Shears that click shut all day annoy everyone in the salon. Design the soft stop that ends the stroke.

It sits on a steel stem that screws down to a flat, which is the datum. The stem's head is 3.2 mm in diameter and 2.9 mm high. It is smooth for the first 0.6 mm and finely knurled above, with a groove 0.5 mm wide and 2.6 mm in diameter centred at 1.75 mm. The stem may come to rest at any angle of turn.

With the shears shut, the steel face that the stop strikes is 4.4 mm from the centre of the flat, measured square to that face, and tilted 20 degrees to the flat. The stop should just touch it. A hard squeeze brings 98 N. People screw the stem in and out by holding the stop. It meets oil, water and disinfectant; 20,000 a year are needed.

Because the stem can stop at any angle and the struck face is tilted, the stop is a ball: it meets the face in the same way however it is turned. Its centre is 2.0 mm above the flat, which puts the face 2.52 mm away. A radius of 2.6 mm therefore touches with 0.08 mm of squeeze.

The material is clear TPU, tough enough for repeated blows and soft enough to quieten them. Its behaviour at 98 N is to be tested. It is injection moulded straight over the stem, so it fills the knurl and the groove; it can then drive the stem round and can't pull off. The mould parts at the ball's equator.

There is 1.7 mm of plastic over the middle of the stem's end, and 1 mm around its side. The tilted face comes nearest to the rim of that end, though: 4.4 - 2.9 × cos 20° - 1.6 × sin 20° = 1.1 mm away. The test at 98 N must show that the TPU keeps steel from meeting steel there; if it doesn't, the ball needs a harder grade. The ball is cut off 0.2 mm above the flat, so that the stem's steel seats first and the stop's height doesn't depend on how hard it is screwed in.

CAD program (CadQuery, mm):

```python
"""Bumper."""

import cadquery as cq

STUD_M = 2.5
STUD_L = 2.8
COLLAR_D = 3.2
RUN_OUT = 0.9
BEAD_D, BEAD_AT, BEAD_BASE = 5.2, 2, 0.2
STEM_SHANK_D, STEM_COLLAR_H, STEM_HEAD_H = 2.2, 0.6, 2.9  # the bead's mould shuts on the plain collar
STEM_GROOVE_D, STEM_GROOVE_W, RIBS, RIB_DEEP = 2.6, 0.5, 18, 0.15  # the groove holds the bead on, and the knurl lets it turn the stem
CHAMFER = 0.3  # on the points of threads
STEM_GROOVE_AT = (STEM_COLLAR_H + STEM_HEAD_H) / 2


def make_bumper_stem():
    stud = (
        cq.Workplane("XY", origin=(0, 0, -STUD_L))
        .circle(STUD_M / 2)
        .extrude(STUD_L - RUN_OUT)
        .faces("<Z")
        .chamfer(CHAMFER)
    )
    shank = cq.Workplane("XY").circle(STEM_SHANK_D / 2).extrude(RUN_OUT, both=True)
    head = cq.Workplane("XY").circle(COLLAR_D / 2).extrude(STEM_HEAD_H)
    knurl = (
        cq.Workplane("XY", origin=(0, 0, STEM_COLLAR_H))
        .polarArray(COLLAR_D / 2, 0, 360, RIBS)
        .polygon(4, 2 * RIB_DEEP)
        .extrude(STEM_HEAD_H)
    )
    groove = (
        cq.Workplane("XY", origin=(0, 0, STEM_GROOVE_AT - STEM_GROOVE_W / 2))
        .circle(COLLAR_D)
        .circle(STEM_GROOVE_D / 2)
        .extrude(STEM_GROOVE_W)
    )
    return stud.union(shank).union(head).cut(knurl).cut(groove)


def bead():
    """The bumper's outside."""
    above_base = cq.Workplane("XY", origin=(0, 0, BEAD_BASE)).box(
        2 * BEAD_D, 2 * BEAD_D, BEAD_D, centered=(True, True, False)
    )
    return cq.Workplane("XY", origin=(0, 0, BEAD_AT)).sphere(BEAD_D / 2).intersect(above_base)


result = bead().cut(make_bumper_stem())
```
